Rear wall of the base of a portable record player's case. 50,000 a year, dry rooms. Datum: middle of the bottom edge, outer face.

- Outside 351 mm long and 67 high. A 0.5 mm cover is glued round it and over the rim.
- Side walls: inner faces at x = ±166.5, each with a tongue 4 thick and 2.9 long.
- Floor panel: 4 thick, reaching 2.9 into the wall.
- Metal guards fit a 10 mm radius on the upright corners and 6 mm on the bottom edge.
- The deck's edge lies 9.9 mm inside the outer face, with the turned-in cover between.
- 2.9 mm screws go up to 8.4 mm deep and must not show inside: hinges at x = ±88.5 and ±114.5, y = 54.5; buffers ±138, 16; guards ±158.5, 20.5; socket panel ±43, 34.
- The socket panel's body, 71 x 25, sits in the wall at (0, 34), and its sockets reach through into the case.
- Set down on its back, the case puts up to 12 N on each buffer.

The wall must hold short screws, locate three glued neighbours and take a smooth cover. MDF does this cheaply: it has no grain to split along the long edge, and it routs cleanly on both faces.

- **Thickness:** 9 mm, a stock size. The deepest screw stops 0.6 mm short of the inside, and the turned-in cover still fits beside the deck.
- **Joints:** upright grooves 4.1 wide and 3 deep take the side walls' tongues and leave 6 mm of wall behind, which the 10 mm corner radius thins to 4.6 mm at the groove's outer side. A rebate 4 high and 3 deep takes the floor. The 0.1 mm of play leaves room for glue.
- **Edges:** 10 mm and 6 mm radii follow the guards. The rim has 1 mm radii, so that the cover folds over without a sharp crease. The two bottom corners are cut off at 45°, 10 mm each way.
- **Holes:** ten 2 mm pilots and a 72 x 26 mm opening with 6 mm corners, all cut through from one side.

The model, in CadQuery:

```python
"""Base back. z = 0 is the inner face and z points outward, so the brief's datum lies at z = 9."""

import cadquery as cq

LENGTH, WALL, PANEL, SKIN = 351, 9, 4, 0.5
BASE_H = 67
CORNER_R, EDGE_R, RIM_R = 10, 6, 1
TONGUE = 4
REBATE = 3
PLAY = 0.1
CORNER_CUT = 10
IN_L = LENGTH - 2 * WALL
FACE_X = LENGTH / 2 + SKIN
BUFFER_X = 138
BUFFER_Y = 16
PILOT = 2
GRILLE_Y = 34
PORT_L = 72
PORT_H = 26
PORT_R = 6
PORT_SCREW = 43
GUARD_SCREW = 17.5
GUARD_SCREW_H = 21
HINGE_X = 101.5
HINGE_SCREW_X = 13
HINGE_SCREW_Y = 13
PAIR = (-1, 1)

half = LENGTH / 2
rim = BASE_H + SKIN

# Wall section with its rounded edges and the panel rebate
wall = (
    cq.Workplane("YZ")
    .moveTo(PANEL, 0)
    .lineTo(BASE_H - RIM_R, 0)
    .tangentArcPoint((BASE_H, RIM_R), relative=False)
    .lineTo(BASE_H, WALL - RIM_R)
    .tangentArcPoint((BASE_H - RIM_R, WALL), relative=False)
    .lineTo(EDGE_R, WALL)
    .tangentArcPoint((0, WALL - EDGE_R), relative=False)
    .lineTo(PANEL, REBATE)
    .close()
    .extrude(half, both=True)
)

# Cut corners at the closed edge
for s in PAIR:
    corner = (
        cq.Workplane("XY")
        .polyline([(s * (half - CORNER_CUT), 0), (s * half, 0), (s * half, CORNER_CUT)])
        .close()
        .extrude(WALL)
    )
    wall = wall.cut(corner)

# Grooves for the tongues of the side walls
grooves = (
    cq.Workplane("XY")
    .pushPoints([(s * (IN_L + TONGUE + PLAY) / 2, BASE_H / 2) for s in PAIR])
    .rect(TONGUE + PLAY, BASE_H)
    .extrude(REBATE)
)
wall = wall.cut(grooves)

# Rounded outer corners of the case
plan = (
    cq.Workplane("XZ")
    .center(0, WALL - 2 * CORNER_R)
    .rect(LENGTH, 4 * CORNER_R)
    .extrude(-BASE_H)
    .edges("|Y")
    .fillet(CORNER_R)
)
wall = wall.intersect(plan)

# Screw holes; y counts from the closed edge
holes = [(s * (FACE_X - GUARD_SCREW), GUARD_SCREW_H - SKIN) for s in PAIR]
holes += [(a * HINGE_X + b * HINGE_SCREW_X, rim - HINGE_SCREW_Y) for a in PAIR for b in PAIR]
holes += [(s * PORT_SCREW, GRILLE_Y) for s in PAIR]
holes += [(s * BUFFER_X, BUFFER_Y) for s in PAIR]
wall = wall.cut(cq.Workplane("XY").pushPoints(holes).circle(PILOT / 2).extrude(WALL))

# Port opening
port = (
    cq.Workplane("XY")
    .center(0, GRILLE_Y)
    .rect(PORT_L, PORT_H)
    .extrude(WALL)
    .edges("|Z")
    .fillet(PORT_R)
)
result = wall.cut(port)
```
